Design the thumb body of a prosthetic hand, 100 a year. It bends 60° on a bracket and carries its own drive.

Datum is the pivot: x along the thumb, y to its pad, z along the pivot pin. The bracket's boss is 12 mm thick with 5 mm radius. On axes turned 33° away from the pad, with the thumb unbent, the bracket's foot reaches up to y = -8.5 and out to x = 11.3. The pin is 3.97 mm and is locked in the bracket; the underside of its 5.5 mm head lies at z = 8.8.

The drive's housing is 16 mm wide, its screw on the line y = -7.5 and its motor 9.5 mm behind that. It pushes on the bracket with a lever of 7.3 mm or more. Its 2 mm motor plate has its front face at x = 33.2, with gears and shafts beyond it to x = 43.2. A keel on it, 6.4 × 13 mm, reaches y = 0.8 and takes M2 screws at x = 17.4 and 24. A board 42 × 18 mm closes the back at y = -23.3, from x = 2.4. Two 1.6 mm thread-forming screws hold it to the thumb at x = 41.8, z = ±6.6, and a third holds it to the housing.

Objects press with 10 N from any side, 66 mm from the pivot. Keep it light.

The outside is a free curve and the inside a set of pockets, which powder-printed PA12 gives in one piece.

At the root a fork 12.6 mm wide takes the bracket. With 21 mm overall, each cheek is 4.2 mm thick, and 2.2 mm remain under the pin's head. The drive pushes with 10 × 66 / 7.3 = 90 N, so the pivot carries up to about 100 N: half of that on 4 × 2.2 mm is under 6 MPa. Both cheeks are reamed in one pass to 4.1 mm, so the pin runs straight.

The drive enters from the open back, which the board then closes. Its keel fits a mortise with 0.15 mm of play, and two countersunk screws from the pad side draw it home. If the screws slip, the mortise takes the push, because the pocket ends at x = 35.7, 0.5 mm beyond the motor plate. If it ended on the plate's rear face, at x = 35.2, the plate would meet it first, and a pocket printed only 0.2 mm short would jam the drive. With 0.5 mm, such a pocket still leaves 0.3 mm, twice the mortise's play.

Beyond the gears the tip bends towards the pad, to meet the fingers. It is hollow with a 2 mm wall to save mass, and the loose powder leaves through a 5 mm hole into the gear pocket.

The part in CadQuery (millimetres):

```python
"""Thumb."""

import math
import cadquery as cq

WALL = 2
MID_SINK = (2.2, 1.15)
PILOT_D = 1.25
SIDE_PLAY = 0.3
SHEET = 2  # thickness of the motor plate
PLATE_PLAY = 0.5  # between the motor plate and the pocket's end; well over KEEL_PLAY, so that the mortise takes the push
MODULE = 0.5
GEAR_TEETH = 19
GEAR_W = 3
WASHER = (3.2, 7, 0.5)
END_PLAY = 0.05
CENTRES = MODULE * GEAR_TEETH
MOTOR_SHAFT = 10
GEAR_AT = -SHEET - END_PLAY - WASHER[2]
HOUSING_W = 16
PLATE_TOP = 4.8
POT_AT = (4.2, 6.7)
POT_SIZE = (3, 21, 5)
THUMB_TURN = 33
THUMB = [(-10, 10.5, -24, 8.6, 4.5, 6), (0, 10.5, -24, 8.4, 4.5, 6), (11, 10.5, -24, 6.5, 4, 6), (27, 10.5, -24, 2.4, 3.4, 6), (39, 10.3, -23.8, -0.3, 3.1, 5.5),
         (45, 10, -22.8, -1.7, 2.9, 4.4), (48, 9.8, -22.2, 0.6, 2.8, 3.8), (52, 9.6, -21.2, 3.7, 2.6, 3.1), (57, 9.3, -17.7, 6.2, 2.5, 2.7),
         (62, 8.8, -13.2, 7.8, 2.4, 2.4), (67, 8, -8.7, 8.8, 2.3, 2.3), (71, 6.8, -5, 8.8, 2.2, 2.2), (74, 5.3, -2.2, 7.8, 2.1, 2.1),
         (76, 3.6, 0, 6.3, 2, 2), (77, 2, 1.6, 5, 2, 2), (77.4, 0.6, 2.9, 3.9, 2, 2)]
THUMB_ROOT_R, THUMB_NOTCH, THUMB_BACK = 8.3, (13.8, -8.2), -23.3  # the notch clears the bracket's foot, and its corner is measured on axes turned back by THUMB_TURN; the board's printed seat is raised to lie 1 clear of the gear
THUMB_BORE = 4.1
THUMB_HEAD = (5.5, 1.6, 0.4)
THUMB_SEAT = 8.8
THUMB_SCREW_Y = -7.5
THUMB_REAR = 33.2
KEEL_SCREWS, KEEL_R, KEEL_TOP, KEEL_PLAY, KEEL_HEAD = (9.2, 15.8), 3.2, 8.3, 0.15, 10.4  # the housing's keel sits in a mortise of the thumb, where two screws draw it home
THUMB_BOARD_X = (2.4, 44.4)
THUMB_BOARD_W = 18
THUMB_RIM = (0.3, 5.3)
THUMB_HOLLOW, THUMB_ESCAPE = (47, 72), 5  # the rows between these x shape the tip's hollow, from 48 to 71, and its powder leaves by the gears' pocket
THUMB_BOARD_SCREWS = [(4.9, 0), (41.8, -6.6), (41.8, 6.6)]  # along and across the thumb
BRACKET_T = 12
BOSS_R = 5
BOARD_R = 2


def belt(discs):
    """The way counter-clockwise round discs (x, y, r), as (start, middle, end) of the arc on each. An r of 0 is a corner."""
    turns = [math.atan2(b[1] - a[1], b[0] - a[0]) - math.acos((a[2] - b[2]) / math.dist(a[:2], b[:2])) for a, b in zip(discs, [*discs[1:], discs[0]])]
    arcs = []
    for (x, y, r), a, b in zip(discs, [turns[-1], *turns], turns):
        sweep = (b - a) % math.tau
        arcs.append([(x + r * math.cos(t), y + r * math.sin(t)) for t in (a, a + sweep / 2, a + sweep)])
    return arcs


def prism(discs, start, end, plane="XY"):
    """Extrudes an outline on a plane, from start to end along its normal."""
    arcs = belt([(*d, 0)[:3] for d in discs])
    path = cq.Workplane(plane).workplane(offset=start).moveTo(*arcs[0][0])
    for (first, middle, last), after in zip(arcs, [*arcs[1:], arcs[0]]):
        if math.dist(first, last) > 1e-6:
            path = path.threePointArc(middle, last)
        if math.dist(last, after[0]) > 1e-6:
            path = path.lineTo(*after[0])
    return path.close().extrude(end - start)


def block(x, y, z):
    return cq.Workplane("XY").box(x[1] - x[0], y[1] - y[0], z[1] - z[0], centered=False).translate((x[0], y[0], z[0]))


def section(x, z0, z1, y0, y1, above, below, mid):
    """The outline across x: z0 to z1 wide at the height mid, y0 to y1 high."""
    z, half, edges = (z0 + z1) / 2, (z1 - z0) / 2, []
    for high, power in ((y1 - mid, above), (y0 - mid, below)):
        turns = [k * math.pi / 200 for k in range(201)]
        fine = [cq.Vector(x, mid + high * round(math.sin(t), 12) ** (2 / power), z + half * math.copysign(abs(math.cos(t)) ** (2 / power), math.cos(t))) for t in turns]
        run = [0]
        for a, b in zip(fine, fine[1:]):
            run.append(run[-1] + (b - a).Length)
        points = [fine[0]]
        for k in range(1, 14):
            s = run[-1] * k / 14
            i = sum(r <= s for r in run) - 1
            points.append(fine[i] + (fine[i + 1] - fine[i]) * ((s - run[i]) / (run[i + 1] - run[i])))
        points.append(fine[-1])
        ways = [cq.Vector(0, way * math.copysign(run[-1] / 14, high), 0) for way in (1, -1)]
        edges.append(cq.Edge.makeSpline(points, tangents=ways, parameters=list(range(15)), scale=False))
    return cq.Wire.assembleEdges(edges)


def even(rows, count):
    """Rows at even steps, on curves through the given ones that never overshoot them."""
    steps = [math.hypot(b[0] - a[0], max(abs(v - u) for u, v in zip(a[1:5], b[1:5]))) for a, b in zip(rows, rows[1:])]
    rates = [[(v - u) / h for u, v in zip(a, b)] for a, b, h in zip(rows, rows[1:], steps)]
    slopes = [rates[0], *([2 * p * q / (p + q) if p * q > 0 else 0 for p, q in zip(a, b)] for a, b in zip(rates, rates[1:])), rates[-1]]
    out = []
    for i in range(count):
        s, k = i * sum(steps) / (count - 1), 0
        while k < len(steps) - 1 and s > steps[k]:
            s, k = s - steps[k], k + 1
        t, h = s / steps[k], steps[k]
        out.append([(1 + 2 * t) * (1 - t) ** 2 * a + t * (1 - t) ** 2 * h * p + t * t * (3 - 2 * t) * b + t * t * (t - 1) * h * q
                    for a, b, p, q in zip(rows[k], rows[k + 1], slopes[k], slopes[k + 1])])
    return out


def inset(rows, wall):
    """The rows of the room behind a wall."""
    near = [(rows[max(k - 1, 0)], rows[min(k + 1, len(rows) - 1)]) for k in range(len(rows))]
    return [(r[0], *(r[i] + wall * math.hypot(1, (b[i] - a[i]) / (b[0] - a[0])) * (1 if i % 2 else -1) for i in range(1, 5)), *r[5:]) for r, (a, b) in zip(rows, near)]


def skin(rows, count):
    return cq.Workplane(obj=cq.Solid.makeLoft([section(*r) for r in even(rows, count)]))


THUMB_BOARD_L, THUMB_BOARD_MID = THUMB_BOARD_X[1] - THUMB_BOARD_X[0], sum(THUMB_BOARD_X) / 2

rows = [(x, -t, t, back, front, a, b, (back + front) / 2) for x, t, back, front, a, b in THUMB]
half, top = HOUSING_W / 2 + SIDE_PLAY, THUMB_SCREW_Y
actuator = cq.Plane(origin=(THUMB_REAR, top, 0), xDir=(0, 0, -1), normal=(1, 0, 0))
margin, depth = THUMB_RIM
hollow = [row for row in inset(rows, WALL) if THUMB_HOLLOW[0] <= row[0] <= THUMB_HOLLOW[1]]

rim = (
    cq.Workplane("XY")
    .box(THUMB_BOARD_L + 2 * margin, depth, THUMB_BOARD_W + 2 * margin)
    .edges("|Y")
    .fillet(BOARD_R + margin)
    .translate((THUMB_BOARD_MID, THUMB_BACK + depth / 2, 0))
)
escape = cq.Workplane("YZ", origin=(THUMB_REAR + MOTOR_SHAFT, top - CENTRES / 2, 0)).circle(THUMB_ESCAPE / 2).extrude(8)
root = prism([(0, 0, THUMB_ROOT_R), THUMB_NOTCH, (THUMB_NOTCH[0], -40), (100, -40), (100, 80), (10, 80), (10, 20)], -12, 12)
thumb = (
    skin(rows, 44)
    .union(rim)
    .cut(skin(hollow, 10))
    .cut(escape)
    .intersect(root.rotate((0, 0, 0), (0, 0, 1), -THUMB_TURN))
    .cut(block((-5, THUMB_BOARD_X[1] + margin), (-30, THUMB_BACK), (-12, 12)))
)

# fork for the bracket, and the pocket for the actuator, its gears and their hubs
fork = prism([(0, 0, BOSS_R + 0.5), (-11, 5.5), (-11, -30), (8, -30), (8, -4)], -BRACKET_T / 2 - SIDE_PLAY, BRACKET_T / 2 + SIDE_PLAY)
pocket = prism([(0, 0, PLATE_TOP + 0.6), (2.2 - half, 1.1, 2.2), (-half, -20), (half, -20), (half - 2.2, 1.1, 2.2)],
               -POT_AT[1] - POT_SIZE[1] - 0.4, SHEET + PLATE_PLAY, actuator)
gears = cq.Workplane(actuator).center(0, -10).slot2D(20 + CENTRES + 1.8, CENTRES + 1.8, 90).extrude(GEAR_W + 0.5 - GEAR_AT)
hubs = cq.Workplane(actuator).center(0, -10).slot2D(20 + 9, 9, 90).extrude(MOTOR_SHAFT + 0.5)
thumb = (
    thumb.cut(fork)
    .cut(pocket)
    .cut(block((-2, 6), (-30, top - CENTRES + 0.5), (-half, half)))
    .cut(gears)
    .cut(hubs)
    .cut(cq.Workplane("XY").circle(THUMB_BORE / 2).extrude(11, both=True))
    .cut(cq.Workplane("XY", origin=(0, 0, THUMB_SEAT - SIDE_PLAY)).circle((THUMB_HEAD[0] + 0.7) / 2).extrude(4))
)

keel_x = [THUMB_REAR - y for y in KEEL_SCREWS]
keel_w = 2 * (KEEL_R + KEEL_PLAY)
mortise = cq.Workplane("XZ", origin=(sum(keel_x) / 2, top, 0)).slot2D(keel_x[0] - keel_x[1] + keel_w, keel_w).extrude(-KEEL_TOP)
head_d = MID_SINK[0] + 2 * MID_SINK[1]
heads = cq.Workplane("ZX", origin=(0, top + KEEL_HEAD, 0)).pushPoints([(0, x) for x in keel_x]).circle(head_d / 2).extrude(5)
thumb = (
    thumb.cut(mortise)
    .cut(heads)
    .copyWorkplane(cq.Workplane("ZX", origin=(0, top + KEEL_HEAD, 0)))
    .pushPoints([(0, x) for x in keel_x])
    .cskHole(MID_SINK[0], head_d, 90, depth=KEEL_HEAD - KEEL_TOP)
    .copyWorkplane(cq.Workplane("XZ", origin=(0, THUMB_BACK, 0)))
    .pushPoints(THUMB_BOARD_SCREWS[1:])
    .hole(PILOT_D, depth=6)
)

result = thumb
```
